Keep splash water out of a floor hatch that is opened for service.

The hatch measures 322 x 340 mm and its hinged cover 366 x 384 mm, both centred on the same point and both with 22 mm corner radii. Twelve M5 screws pull the cover up against steel bosses. The boss heads are 12 mm across and stand 2 mm proud of the floor, so the gap closes to exactly 2 mm. From the centre they lie at 52 and 156 mm along by 181 mm across, and at 172 mm along by 62 mm across, each to both sides.

Sheet and cover are powder-coated 2 mm steel and not perfectly flat. Temperatures run from -10 to 50 °C. The seal should stay on the cover when it opens. 200 pieces a year.

The gap is fixed at 2 mm by the boss heads, so the choice is how thick and how soft. I take closed-cell EPDM foam, 3 mm thick: squeezed by a third, it still has spring left for sheet that isn't flat, and closed cells don't soak.

It must be soft, because thin sheet bows between screws up to 124 mm apart. At about 20 kPa the band of some 30,000 mm² pushes back with 0.6 kN, or 50 N for each screw.

The band is 22 mm wide and fills the whole lap. Twelve 12.5 mm holes let the boss heads through to the cover, with 4.75 mm of foam left on either side of each, so the seal runs unbroken round every screw.

One steel-rule die cuts outline, opening and holes in a stroke, and the ring is glued to the cover.

CAD program (CadQuery, mm):

```python
"""Tray gasket, glued to the hatch's cover: x along, y across, z up from the cover's top face; the hatch's centre lies at x = -57, y = 0."""

import cadquery as cq

SIDES = (-1, 1)  # left, right
GASKET_T = 3
BOSS_HEAD_D = 12
HATCH_X, HATCH, HATCH_R, HATCH_LAP = -57, (322, 340), 22, 22
SERVICE_SCREWS = ([(HATCH_X + x, s * (HATCH[1] + HATCH_LAP) / 2) for x in (-156, -52, 52, 156) for s in SIDES]
                  + [(HATCH_X + s * (HATCH[0] + HATCH_LAP) / 2, y) for s in SIDES for y in (-62, 62)])


def hatch_plate(lap):
    return (
        cq.Workplane("XY")
        .center(HATCH_X, 0)
        .rect(HATCH[0] + 2 * lap, HATCH[1] + 2 * lap)
        .extrude(GASKET_T)
        .edges("|Z")
        .fillet(HATCH_R)
    )


BOSS_ROOM = BOSS_HEAD_D + 0.5

screw_holes = cq.Workplane("XY").pushPoints(SERVICE_SCREWS).circle(BOSS_ROOM / 2).extrude(GASKET_T)

gasket = hatch_plate(HATCH_LAP).cut(hatch_plate(0)).cut(screw_holes)

result = gasket
```
